Design the upper cross-piece of a forklift's fixed mast. It joins two rails, holds the lifting chains' fixed ends and carries a lamp beam and a sensor post.

Datum: truck's centre-line, lower inside face of the beam.
- The folded beam is 840 wide and 118 high inside; its flanges bear on this piece above and below. Nothing may pass its ends.
- Weld spacers to the rails: at ±306, 30 wide, from 18 to 98 high, on the front face.
- Chain anchors on the front face: M12 at ±168 and ±212, 22 high. Each chain pulls up with 8.3 kN at ±190, 17 ahead of the face.
- From above: M10 at ±50 and ±84 for the post, ±372 for lamps.
- From below: M6 at ±150, and at 40 and 80 for a switch.
- Cable gland M16 x 1.5 at -126, 72 high.
- Indoors; 300 a year.

Every neighbour meets one flat bar, so I cut it from S355 plate: 840 x 118 x 20 mm. The height fills the beam, whose flanges then clamp straight onto its edges.

The 20 mm comes from those edges. They take M10 threads, 22 deep, with 5 mm of steel left on either side, and M6 threads 18 deep from below. The chain anchors' M12 threads also get more than one and a half diameters.

Strength is easy. Each chain pulls 116 mm inboard of its spacer: 8,300 x 116 = 0.96 kN m, which gives about 30 MPa where the threads in the edges weaken the bar. The chain's offset from the plate adds a twist of about 16 MPa.

The laser cuts the outline. The holes are drilled and tapped, and edges that hands meet are broken before the bar is welded and coated with the mast.

The part in OpenSCAD (millimetres):

```openscad
/* Top tie, drawn lying down: x runs across from the truck's centre-line, y is the height above the ground, and z runs rearward from the front face.
The beam's lower inside face, from which the brief measures heights, is at y = 1088. Here FORE points up and AFT down. */

$fn = 96;

SHEET = 2;
TIE_T = 20;
CHAIN_X = 190;
ANCHOR_Z = 1095;
ANCHOR_SIZE = [76, 36, 30];
ANCHOR_BOLT = 22;
LOOP_X = -126;
LOOP_Z = 1160;
BEAM_HALF = 420;
BEAM_Z = [1086, 1208];
LINE_LAMP_X = 372;
BEAM_SCREW_X = 150;
POST_BOLT_X = [50, 84];
AFT = [90, 0, 0];  // rotations that turn +z to the way of a bore
FORE = [-90, 0, 0];
SIDES = [1, -1];
eps = 0.01;

low = BEAM_Z[0] + SHEET;
high = BEAM_Z[1] - SHEET;

// A rectangle between its edges.
module frame(u0, u1, v0, v1) {
    translate([u0, v0]) square([u1 - u0, v1 - v0]);
}

// Places on the right, and their mirror images on the left.
function paired(places) = [for (side = SIDES, p = places) [side * p[0], p[1]]];

module holes(d, places) {
    for (p = places) translate(p) circle(d = d);
}

// Holes at mid-thickness that start at the places and run along way.
module bore(d, depth, way, places) {
    for (p = places)
        translate([p[0], p[1], TIE_T / 2])
            rotate(way)
                translate([0, 0, -eps])
                    cylinder(d = d, h = depth + eps);
}

ANCHOR_BOLTS = paired([for (way = SIDES) [CHAIN_X + way * ANCHOR_BOLT, ANCHOR_Z + ANCHOR_SIZE[2] / 2]]);
LIMIT_SCREWS = [40, 80];

module top_tie() {
    difference() {
        linear_extrude(TIE_T)
            difference() {
                frame(-BEAM_HALF, BEAM_HALF, low, high);
                holes(12, ANCHOR_BOLTS);
                holes(16, [[LOOP_X, LOOP_Z]]);  // M16 x 1.5, for a cable gland
            }
        bore(10, 22, AFT, paired([for (x = concat(POST_BOLT_X, [LINE_LAMP_X])) [x, high]]));
        bore(6, 18, FORE, concat(paired([[BEAM_SCREW_X, low]]), [for (x = LIMIT_SCREWS) [x, low]]));
    }
}

top_tie();
```
